A mobile robot charges by driving its nose against a dock, whose sprung plunger presses on a flat contact and passes 5 A at 48 V. The contact sits in a plastic pocket 76.6 × 20.6 mm, whose floor lies 8 mm behind the bumper's outer face; it must stand at least 1 mm proud of that face. Measured from the pocket's centre, the 3 mm floor has 4.5 mm holes at ±31 mm along its length and a central window 48 × 14 mm, through which an M4 cable lug must reach the metal. Paint mist settles on it, and 40 are needed a year.

The plunger needs a bare, flat face that conducts well and can be wiped clean. I saw it from brass bar and nickel plate it against tarnish.

At 76 × 20 mm it has 0.3 mm of play all round in the pocket. The 20 × 10 mm section is far more than 5 A needs. The thickness comes from two other things: 10 mm puts the face 2 mm proud of the bumper, and it leaves room for blind threads from behind.

Three M4 holes have 6.6 mm of thread, and about 1 mm of brass remains beyond the drill's point, so nothing breaks the contact face. Two at ±31 mm hold the plate. The third, 15 mm off centre, lies in the window and clamps the lug straight on the brass, so the current does not depend on a joint through plastic.

CAD program (CadQuery, mm):

```python
"""Charging contact. Its back, on the pocket's floor, is z = 0; the plunger's face is z = -10."""

import cadquery as cq

PITCH = {2: 0.4, 2.5: 0.45, 3: 0.5, 4: 0.7, 5: 0.8, 6: 1.0, 8: 1.25}
CONTACT = (76, 20, 10)


def core(size, depth):
    """Diameter and full depth of the drill for a hole."""
    return round(size - PITCH[size], 2), depth + 2 * PITCH[size]


def hole_form(size, depth):
    """What a hole takes away, along +z from its mouth."""
    r, (drill_d, deep) = size / 2, core(size, depth)
    return (
        cq.Workplane("XZ")
        .polyline([
            (0, 0),
            (r, 0),
            (r, depth),
            (drill_d / 2, depth),
            (drill_d / 2, deep),
            (0, deep + 0.3 * drill_d),
        ])
        .close()
        .revolve(360, (0, 0), (0, 1))
    )


CONTACT_HOLD_X = 31
LUG_X = -15

part = cq.Workplane("XY").box(*CONTACT).translate((0, 0, -CONTACT[2] / 2))

contact_hole = hole_form(4, 6.6).rotate((0, 0, 0), (1, 0, 0), 180)
for x in (-CONTACT_HOLD_X, LUG_X, CONTACT_HOLD_X):
    part = part.cut(contact_hole.translate((x, 0, 0)))

result = part
```
